The low front camera of a robot nods between two sheet-metal cheeks. A servo turns it on one side; this part is the bearing support on the other.

- Datum: tilt axis, at the cheek's outer face.
- The cheek is 3 mm thick, with a 6 mm hole on the axis and M3 threads 9.5 mm in front of and behind it. Its flat extends 14 mm to front and back and 11 mm upward.
- A 4 mm pin comes through and ends 4 mm outside the face.
- It runs in a ball bearing 4 x 9 x 4; the bearing's inner ring is 5.6 mm across and the bore of its outer ring 6.2.
- The wall of a recess stands 8 mm from the face; screw heads must clear it.
- Motion: 60 degrees up, 20 down. Load: 3 N in a jolt.
- Dusty air. Five a year.

A 3 mm cheek is too thin to seat a 4 mm wide bearing, so a small block outside it does the job. At 3 N strength plays no part; the bearing and the space set the sizes.

The block is 5 mm thick, milled from 6061-T6 flat bar, seat side first. The 9 mm seat is 4 mm deep and opens toward the cheek, so the bearing is trapped between the cheek and a 1 mm floor. A 6.5 mm hole through the floor keeps it off the inner ring.

Two M3 button screws pass through the block into the cheek's threads. Their heads end 6.7 mm from the face, inside the 8 mm available. At 27 x 17 mm the block stays within the cheek's flat and leaves metal round both screws.

CAD program (build123d, mm):

```python
"""Pivot block."""

from build123d import *

X = Vector(1, 0, 0)
Z = Vector(0, 0, 1)
BOTH = (-1, 1)
CLEAR = {1.6: 1.8, 2: 2.4, 2.5: 2.9, 3: 3.4, 4: 4.5, 5: 5.5, 6: 6.6}  # ISO 273 medium
LEAD_IN = 0.5
B684 = (4, 9, 4)
PIVOT_BLOCK = (5, 27, 17)
PIVOT_SCREW_Y = 9.5


def place(at, way=Z, x=None):
    """A location whose z points along way."""
    return Plane(origin=at, x_dir=x, z_dir=way).location


def on_x(x, spots):
    return [(x, y, z) for y, z in spots]


def boss(spots, way, d, length, mode=Mode.ADD):
    with Locations(*[place(p, way) for p in spots]):
        Cylinder(d / 2, length, align=(Align.CENTER, Align.CENTER, Align.MIN), mode=mode)


def block(xs, ys, zs, mode=Mode.ADD):
    with Locations((min(xs), min(ys), min(zs))):
        Box(*(abs(b - a) for a, b in (xs, ys, zs)), align=Align.MIN, mode=mode)


def drill(spots, way, d, depth):
    boss(spots, way, d, depth, Mode.SUBTRACT)


def sink(spots, way, d, depth):
    """A 90 degree countersink at the mouth of a hole of d."""
    with Locations(*[place(p, way) for p in spots]):
        Cone(d / 2 + depth, d / 2, depth, align=(Align.CENTER, Align.CENTER, Align.MIN), mode=Mode.SUBTRACT)


def seat(spots, way, d, depth):
    drill(spots, way, d, depth)
    sink(spots, way, d, LEAD_IN)


PIVOT_SCREWS = [(s * PIVOT_SCREW_Y, 0) for s in BOTH]

t, length, height = PIVOT_BLOCK
with BuildPart() as holder:
    block((0, t), (-length / 2, length / 2), (-height / 2, height / 2))
    seat([(0, 0, 0)], X, B684[1], B684[2])
    drill([(0, 0, 0)], X, 6.5, B684[2] + 1)
    drill(on_x(0, PIVOT_SCREWS), X, CLEAR[3], t)

result = holder.part
```
